This pinion drives the output wheel of a robot servo and turns freely on a fixed, hardened 2 mm pin at up to about 200 rpm, in grease. Upward from the end of the gear it stands on, the output wheel's teeth lie at 0.1 to 5.9 mm (26 teeth, module 0.6, 25°, shift −0.10, 11 mm centres), the steel wheel that drives the pinion lies at 6.35 to 8.85 mm with a 6.00 mm bore, and a fixed bush face is at 9.1 mm. It passes on 0.73 N·m at the peak, at a ratio of 2.6:1. Make 100,000 a year.

Because the pinion is its own bearing, it is made of phosphor bronze, which runs well on hardened steel and needs no liner. The bore is 2.03 mm. It is reamed once more after the wheel is pressed on, as the press closes it slightly.

The ratio asks for ten teeth. With a shift of +0.45 the root is 5.04 mm, which leaves 1.5 mm of bronze round the bore. The tips are taken down to 7.6 mm, as they would otherwise be too pointed.

One length of teeth is hobbed from end to end, 8.85 mm, leaving 0.25 mm of end float under the bush. At the wheel's end the teeth are turned down to 6.06 mm over 2.5 mm. The ten shortened teeth press into the 6.00 mm bore, and the full teeth form the shoulder that the wheel sits against. A small chamfer starts the press.

The part in FreeCAD (millimetres):

```python
"""Third pinion, drawn upside down: z = 0 is the wheel's end, 8.85 mm above the gear that the pinion stands on, and z runs down toward that gear."""

import FreeCAD as App
import Part
from FreeCAD import Vector
from math import acos, cos, pi, radians, sin, tan


class Gear:
    def __init__(self, module, teeth, shift, pressure_angle, backlash, topped):
        self.module = module
        self.teeth = teeth
        self.shift = shift
        self.pressure_angle = pressure_angle
        self.backlash = backlash
        self.topped = topped  # off the diameter, where the tips would be too pointed or meet the mate's root fillets

    @property
    def tip_d(self):
        return self.module * (self.teeth + 2 + 2 * self.shift) - self.topped

    @property
    def root_d(self):
        return self.module * (self.teeth - 2.5 + 2 * self.shift)


def involute(angle):
    return tan(angle) - angle


SLOW_BACKLASH = 0.05
PINION_SHARE = 0.6  # how much of the backlash comes off the pinion
THIRD_PINION = Gear(0.6, 10, 0.45, pressure_angle=25, backlash=SLOW_BACKLASH * PINION_SHARE, topped=0.14)
GEAR_BORE = 2.03  # the pinion is of hard-drawn bronze and runs on the fixed 2 mm pin; it is reamed through once more after pressing
STUB_PRESS = 0.06  # the turned-down teeth are pressed into the steel wheel
EDGE, PINION_EDGE = 0.1, 0.05  # chamfers of the turned pieces
THIRD_PINION_Z = 28.8
TOP_BUSH_Z = 37.9
END_FLOAT = 0.25
THIRD_FACE = 2.5
THIRD_BORE = 6
GEARS_TOP = TOP_BUSH_Z - END_FLOAT
THIRD_PINION_L = GEARS_TOP - THIRD_PINION_Z


def toothed(gear):
    """A spur gear's involute outline, with a tooth on +x."""
    alpha = radians(gear.pressure_angle)
    pitch_r, root_r, tip_r = gear.module * gear.teeth / 2, gear.root_d / 2, gear.tip_d / 2
    base_r = pitch_r * cos(alpha)
    thickness = gear.module * (pi / 2 + 2 * gear.shift * tan(alpha)) - gear.backlash
    half_tooth = lambda r: thickness / (2 * pitch_r) + involute(alpha) - involute(acos(min(base_r / r, 1)))
    polar = lambda r, angle: Vector(r * cos(angle), r * sin(angle), 0)
    foot_r, step = max(base_r, root_r), 2 * pi / gear.teeth
    radii = [foot_r + (tip_r - foot_r) * share for share in (0, 0.15, 0.4, 0.7, 1)]
    edges = []
    for tooth in (n * step for n in range(gear.teeth)):
        for side in (-1, 1):
            flank = Part.BSplineCurve()
            flank.interpolate([polar(r, tooth + side * half_tooth(r)) for r in radii])
            edges.append(flank.toShape())
            if foot_r > root_r:
                ends = [polar(r, tooth + side * half_tooth(foot_r)) for r in (root_r, foot_r)]
                edges.append(Part.LineSegment(*ends).toShape())
        tip = [polar(tip_r, tooth + side * half_tooth(tip_r)) for side in (-1, 0, 1)]
        edges.append(Part.Arc(*tip).toShape())
        root = [polar(root_r, tooth + turn) for turn in (half_tooth(foot_r), step / 2, step - half_tooth(foot_r))]
        edges.append(Part.Arc(*root).toShape())
    return Part.Face(Part.Wire(Part.sortEdges(edges)[0]))


def turned(points):
    """A turned piece, from the (diameter, z) corners of half its section."""
    # the section stands on +y, so that the seam falls in a gap between the teeth
    corners = [Vector(0, d / 2, z) for d, z in points]
    section = Part.Face(Part.makePolygon(corners + corners[:1]))
    return section.revolve(Vector(0, 0, 0), Vector(0, 0, 1), 360)


def chamfered_bore(d, start, end, edge):
    return turned([(0, start), (d + 2 * edge, start), (d, start + edge), (d, end - edge), (d + 2 * edge, end), (0, end)])


def stub_turning(d, start, end):
    """What is turned off a pinion's teeth where it enters its wheel."""
    return turned([(d - 2 * EDGE, start), (d, start + EDGE), (d, end), (2 * d, end), (2 * d, start)])


def pinion(gear, length, bore, stub_d, stub_l):
    """A pinion whose teeth are turned down at its lower end, where it is pressed into its wheel."""
    part = toothed(gear).extrude(Vector(0, 0, length))
    part = part.cut(stub_turning(stub_d, 0, stub_l))
    return part.cut(chamfered_bore(bore, 0, length, PINION_EDGE))


result = pinion(THIRD_PINION, THIRD_PINION_L, GEAR_BORE, THIRD_BORE + STUB_PRESS, THIRD_FACE)
Part.show(result)
```
